On the driven axle of a mobile robot, something has to fill the gap between the wheel's hub and the outer bearing, so that the end screw can clamp them all together.

Measured along the axle from the hub's outer face:
- the hub face, 60 mm in diameter, is at 0. Its 25 mm bore has a 0.5 mm edge break and an 8 mm keyway, which opens through this face and reaches 15.8 mm from the axis;
- the bearing's inner ring starts at 6.7 mm. It is 33.7 mm outside and 25 mm in the bore, and the seal around it must not be touched.

The axle is ground to 24.98 mm and runs through. An M8 screw in its end presses the stack together with up to 16 kN. Everything here turns together at 60 rpm, and a key carries the wheel's torque, so none passes through this part. Six a year, for a dry indoor floor.

It is a plain ring, and its faces do the work. They must be flat and parallel, since any error would tilt the bearing's ring when the screw is tightened. So it is turned from bar, parted off and faced to 6.7 mm.

The outside is 32 mm. That is 1.7 mm less than the bearing's inner ring, so the spacer bears on the ring and can't reach the seal.

The bore is 25.2 mm. It needn't centre anything, and 0.2 mm of play lets it slide over the ground axle without marking it.

With 0.3 mm edge breaks the spacer's face is about 250 mm². The hub's edge break and keyway leave about 222 mm² of it in contact. The screw's 16 kN gives 72 MPa there, well within 6061-T6, so steel isn't needed.

CAD program (build123d, mm):

```python
"""Axle spacer."""

from build123d import *

WHEEL_W = 70
TRACK = 558
OUTER_RAIL_Y = 335
RING_SHORT = 14.3
BORE = 25
SHOULDER_D = 32
EDGE = 0.5
WHEEL_OUT = (TRACK + WHEEL_W) / 2
SPACER_L = OUTER_RAIL_Y - RING_SHORT - WHEEL_OUT
SPACER_BORE, SPACER_EDGE = BORE + 0.2, 0.3


def lathe_blank(outline):
    """A closed outline of (radius, z), turned about z."""
    with BuildPart() as blank:
        with BuildSketch(Plane.XZ):
            Polygon(*outline, align=None)
        revolve(axis=Axis.Z)
    return blank.part


def sleeve_outline(bore, outside, z0, z1, edge=EDGE):
    r0, r1 = bore / 2, outside / 2
    return [(r0 + edge, z0), (r1 - edge, z0), (r1, z0 + edge), (r1, z1 - edge), (r1 - edge, z1), (r0 + edge, z1), (r0, z1 - edge), (r0, z0 + edge)]


with BuildPart() as spacer:
    add(lathe_blank(sleeve_outline(SPACER_BORE, SHOULDER_D, 0, SPACER_L, SPACER_EDGE)))

result = spacer.part
```
